A UPS battery module is a steel tray with a lid, 586 mm long. This part closes its rear end, so that a 12 mm test finger can't reach the live terminals inside.

Datum: the module's underside at its front face; x from the middle, y rearward, z up. Tray and lid both end at y 586. The tray is 94 mm wide inside, and its floor's top is at z 1. The lid's skirts hang inside the tray's walls down to z 99. Under the lid there is height up to z 103 in the middle, 118 over x ±23.5 to 39, and 112 from there to ±46. The lid's bends have an inner radius of 1 mm.

Eight blocks, 14.8 kg in all, lean on the part through a foam pad of 84 × 70 mm. With the case tipped on its rear they press with 14.8 × 9.81 = 145 N. A stop in the case, 30 × 8 mm at x 0, z 11, meets its outer face. Yearly need: 8,000, for dry rooms.

What matters here is a closed end that follows the lid's stepped section, and a firm seat for the blocks. A single 1 mm sheet does both. Its top edge rises in steps to z 102.7, 111.7 and 117.7, 0.3 mm under the lid's flats, so no finger gets past. The four corners at z 117.7 are rounded to 1 mm. Sharp ones would clear the lid's bends by only 0.01 mm and could hold the lid up; rounded, they clear them by at least 0.3 mm, and the lid drops on freely.

The foam spreads the 145 N over 84 × 70 mm, only 0.025 MPa. But with the case on its rear the module rests on the stop alone, close to the sheet's lower edge. The lowest 40 mm of the sheet then get 81 N straight from the foam and 88 N by way of the tray: the other 64 N, and 24 N from the tray, lid, front and leads, which weigh about 2.4 kg. At mid-width that makes about 44 × 47 + 40.5 × 21 − 84.5 × 7.5 = 2,280 N·mm. On a plain sheet's section modulus of 40 × 1² / 6 = 6.7 mm³ this would be roughly 340 MPa, and soft galvanised steel can yield at 140 MPa. So a third flange is folded forward along the lower edge between the side flanges, 10 mm deep and at z 2 to 3, just under the foam, whose lower edge gives way to the bend. That raises the modulus to 29 mm³ and lowers the stress to about 80 MPa.

Two side flanges 13 mm deep tie the sheet to the tray. Past the bend they have 11 mm of flat, room for spot welds to the tray's walls.

The side flanges start at z 4.5, clear of the lower flange's bend, and end at z 98, 1 mm below the lid's skirts, which lie against the same walls. The lower edge stays 1 mm above the tray's floor, so the part can't ride on it.

The sheet's outer face is flat where it meets the stop, flush with the ends of tray and lid.

Galvanised steel needs no paint after welding. At 8,000 a year a progressive die cuts and folds it.

CAD program (build123d, mm):

```python
"""Battery back."""

from itertools import pairwise
from build123d import *

BOTH = (-1, 1)
T = 1.2
MODULE_W, MODULE_L, MODULE_T = 96, 586, 1
TRAY_IN = MODULE_W / 2 - MODULE_T
LID_SKIRT_Z, CHANNEL_Z, LEDGE_Z, RIDGE_Z, RIDGE_X = 99, 104, 113, 119, (22.5, 40)


def plane_z(z):
    return Plane.XY.offset(z)


def bent(plane, line, t=T, radius=None):
    """The section of a bent sheet: one face follows the line, and the metal lies to its left. The bends have one inner radius, or each its own."""
    radii = radius if isinstance(radius, list) else [radius or t] * len(line)
    near = [Vector(p) for p in line]
    ways = [(b - a).normalized() for a, b in pairwise(near)]
    lefts = [Vector(-way.Y, way.X) for way in ways]
    far = [p + (a + b) * (t / (1 + a.dot(b))) for p, a, b in zip(near, lefts[:1] + lefts, lefts + lefts[-1:])]
    with BuildSketch(plane) as section:
        Polygon(*near, *far[::-1], align=None)
        for p, q, a, b, r in zip(near[1:], far[1:], ways, ways[1:], radii):
            outer, inner = (p, q) if a.cross(b).Z > 0 else (q, p)
            fillet(section.vertices().sort_by_distance(inner)[0], r)
            fillet(section.vertices().sort_by_distance(outer)[0], r + t)
    return section.sketch


def block(x, y, z, mode=Mode.ADD):
    """A box between two values on each axis."""
    with Locations((sum(x) / 2, sum(y) / 2, sum(z) / 2)):
        Box(*(abs(b - a) for a, b in (x, y, z)), mode=mode)


t, gap, y = MODULE_T, MODULE_T + 0.3, MODULE_L - 13
low = 2 * t + 2.5  # clear of the lower flange's bend
with BuildPart() as back:
    extrude(bent(plane_z(low), [(TRAY_IN, y), (TRAY_IN, MODULE_L), (-TRAY_IN, MODULE_L), (-TRAY_IN, y)], t), LID_SKIRT_Z - t - low)
    flat, sheet = TRAY_IN - 2.5, (MODULE_L - t, MODULE_L)
    # the lower flange stiffens the sheet where it bears on the case's stop
    extrude(bent(Plane.YZ, [(MODULE_L - 10, 2 * t), (MODULE_L, 2 * t), (MODULE_L, CHANNEL_Z - gap)], t), flat, both=True)
    for s in BOTH:
        block((s * (RIDGE_X[0] + gap), s * flat), sheet, (low, LEDGE_Z - gap))
        block((s * (RIDGE_X[0] + gap), s * (RIDGE_X[1] - gap)), sheet, (low, RIDGE_Z - gap))
    fillet(back.edges().filter_by(Axis.Y).group_by(Axis.Z)[-1], t)  # the top corners clear the lid's bends

result = back.part
```
